Background: in a table saw, a cast bracket with motor and blade swings through 26° to set the depth of cut. It hangs on one pin.

What the pin must do:
- Join the bracket to a fixed iron lug, 28 mm thick with a reamed 20 mm bore.
- Fix in the bracket's machined face, which has an M16 thread 34 mm deep, and turn with the bracket.
- Keep the bracket from moving off the lug, with 0.1 to 0.3 mm of end play.
- Carry up to 1 kN across its axis (about half of it from 43 kg of motor, bracket and arbor with the lifting screw's pull, the rest for shocks). At 45° of tilt the bracket itself leans on the lug with about 300 N.
- Keep the bracket from tipping. The 28 kg motor hangs about 100 mm beyond the middle of the lug and the other 15 kg about 80 mm short of it, which puts 16 N m on the pin, and about 20 N m the other way at 45° of tilt. Shocks may double this to 40 N m.
- Go in from the lug's free side with a hand tool.

Movement is slow and occasional, in fine dust. Yearly need: 600.

A shoulder screw gives journal, clamp and end stop in one piece. It is turned from C45 bar and blackened.

The journal is 19.96 mm for the 20 mm bore. It is 28.2 mm long, so when its shoulder is tight on the bracket the 28 mm lug keeps 0.2 mm of play. A head 30 mm across and 8 mm thick keeps the bracket from moving off the lug. At 45° of tilt the bracket's own face rests on the lug, so the head carries little.

The thread is M16 and 30 mm long, short of the hole's 34 mm, so the shoulder seats first. A relief groove lets the thread finish cleanly there. It is also the weakest section, 13.2 mm across: 1 kN at mid-lug, 14 mm out, bends it with 14 N m, and the tipping adds up to 40 N m. Together that is about 240 MPa even if the shoulder gave no support, still below the 300 MPa or so at which C45 bar yields. The tipping also loads the ends of the bore, with about 9 MPa at rest and 17 MPa in a shock. That is too much for steady dry sliding, but the pin turns slowly and seldom, so with grease on the journal no bush is needed.

A 10 mm hexagon socket in the head takes the key, and 0.5 mm chamfers lead the journal into its bore. Friction in the lug and the motor's shaking could unscrew the pin, so it is fitted with thread locker on a clean, grease-free thread.

The part in build123d (millimetres):

```python
"""Bracket pivot."""

import math
from functools import cache
from build123d import *

PIVOT_LUG = (130, 158)
X, Y, Z = Vector(1, 0, 0), Vector(0, 1, 0), Vector(0, 0, 1)
AXES = {"x": X, "y": Y, "z": Z}
ADD = Mode.ADD
CUT = Mode.SUBTRACT


def polar(radius, angle, centre=(0, 0)):
    return centre[0] + radius * math.cos(math.radians(angle)), centre[1] + radius * math.sin(math.radians(angle))


def across(axis, at):
    return {"x": Plane.YZ.offset(at), "y": Plane.XZ.offset(-at), "z": Plane.XY.offset(at)}[axis]


def pull(sketch, axis, start, end, mode):
    extrude(sketch.sketch, amount=end - start, dir=AXES[axis], mode=mode)


def outline(corners):
    """A face from corners (u, v), or (u, v, radius) where they are rounded."""
    if sum(a[0] * b[1] - b[0] * a[1] for a, b in zip(corners, [*corners[1:], corners[0]])) < 0:
        corners = corners[::-1]
    points, turns = [Vector(*c[:2]) for c in corners], []
    for k, corner in enumerate(corners):
        here = points[k]
        if len(corner) == 2 or not corner[2]:
            turns.append([here])
            continue
        back, ahead = (points[k - 1] - here).normalized(), (points[(k + 1) % len(points)] - here).normalized()
        half = math.acos(back.dot(ahead)) / 2
        reach, rise = corner[2] / math.tan(half), corner[2] / math.sin(half) - corner[2]
        turns.append([here + back * reach, here + (back + ahead).normalized() * rise, here + ahead * reach])
    edges = []
    for turn, following in zip(turns, [*turns[1:], turns[0]]):
        if len(turn) == 3:
            edges.append(Edge.make_three_point_arc(*turn))
        if (turn[-1] - following[0]).length > 1e-6:
            edges.append(Edge.make_line(turn[-1], following[0]))
    return Face(Wire(edges))


def oblong(u0, u1, v0, v1, radius=0):
    return [(u0, v0, radius), (u1, v0, radius), (u1, v1, radius), (u0, v1, radius)]


def prism(axis, corners, start, end, mode=ADD):
    face = outline(corners)
    with BuildSketch(across(axis, start)) as sketch:
        add(face)
    pull(sketch, axis, start, end, mode)


def boss(axis, centres, d, start, end, mode=ADD):
    with BuildSketch(across(axis, start)) as sketch:
        with Locations(*(centres if isinstance(centres, list) else [centres])):
            Circle(d / 2)
    pull(sketch, axis, start, end, mode)


def holes(axis, centres, d, start, end):
    boss(axis, centres, d, start, end, CUT)


def turned(profile, mode=ADD, at=(0, 0)):
    """Revolves corners (radius, z) about an upright axis."""
    face = outline(profile)
    with BuildSketch(Plane((*at, 0), x_dir=X, z_dir=-Y)) as sketch:
        add(face)
    revolve(sketch.sketch, Axis((*at, 0), Z), mode=mode)


def broken(corners, edge):
    """Anticlockwise corners, with a chamfer on each that stands out."""
    result = []
    for before, here, after in zip([corners[-1], *corners], corners, [*corners[1:], corners[0]]):
        back, ahead = Vector(*before) - Vector(*here), Vector(*after) - Vector(*here)
        size = min(edge, back.length / 4, ahead.length / 4)
        result += [tuple(Vector(*here) + way.normalized() * size)[:2] for way in (back, ahead)] if size and ahead.cross(back).Z > 0 else [here]
    return result


def stepped(start, *steps, bore=0, edge=0):
    """A shaft or bush along z: each step is (diameter, the z at which it ends); edge is the lead-in on its corners."""
    profile = [(bore / 2, start)]
    for d, end in steps:
        profile += [(d / 2, profile[-1][1]), (d / 2, end)]
    profile.append((bore / 2, steps[-1][1]))
    turned(broken(profile, edge) if bore or not edge else [profile[0], *broken(profile, edge)[2:-2], profile[-1]])


def relief_width(pitch):
    return math.ceil(3.2 * pitch) / 2


def thread_ends(d, shoulder, tip, pitch=None):
    """The relief at a thread's shoulder and the chamfer at its tip, along z."""
    pitch, way = pitch or PITCH[d], math.copysign(1, tip - shoulder)
    depth, width = round(0.7 * pitch, 1), relief_width(pitch)
    turned(oblong(d / 2 - depth, d / 2, shoulder, shoulder + way * width), CUT)
    turned([(d / 2 - depth, tip), (d / 2, tip - way * depth), (d / 2, tip)], CUT)


def drilled(axis, centres, d, start, end):
    """Blind holes that end in the drill's point."""
    holes(axis, centres, d, start, end)
    for at in centres if isinstance(centres, list) else [centres]:
        add(Solid.make_cone(d / 2, 0, 0.3 * d, Plane(across(axis, end).from_local_coords(at), z_dir=AXES[axis] * (end - start))), mode=CUT)


def socket(flats, mouth, floor, at=(0, 0)):
    """A broached hexagon along z, with room for the chips."""
    drilled("z", at, flats, mouth, floor + math.copysign(1, floor - mouth))
    prism("z", [polar(flats / math.sqrt(3), 60 * k, at) for k in range(6)], mouth, floor, CUT)


PITCH = {4: 0.7, 5: 0.8, 6: 1, 8: 1.25, 10: 1.5, 12: 1.75, 16: 2, 20: 2.5}
BRACKET_PIVOT_L = PIVOT_LUG[1] - PIVOT_LUG[0] + 0.2


@cache
def make_bracket_pivot():
    with BuildPart() as p:
        stepped(-30, (16, 0), (19.96, BRACKET_PIVOT_L), (30, BRACKET_PIVOT_L + 8), edge=0.5)
        thread_ends(16, 0, -30)
        socket(10, BRACKET_PIVOT_L + 8, BRACKET_PIVOT_L)
    return p.part


result = make_bracket_pivot()
```
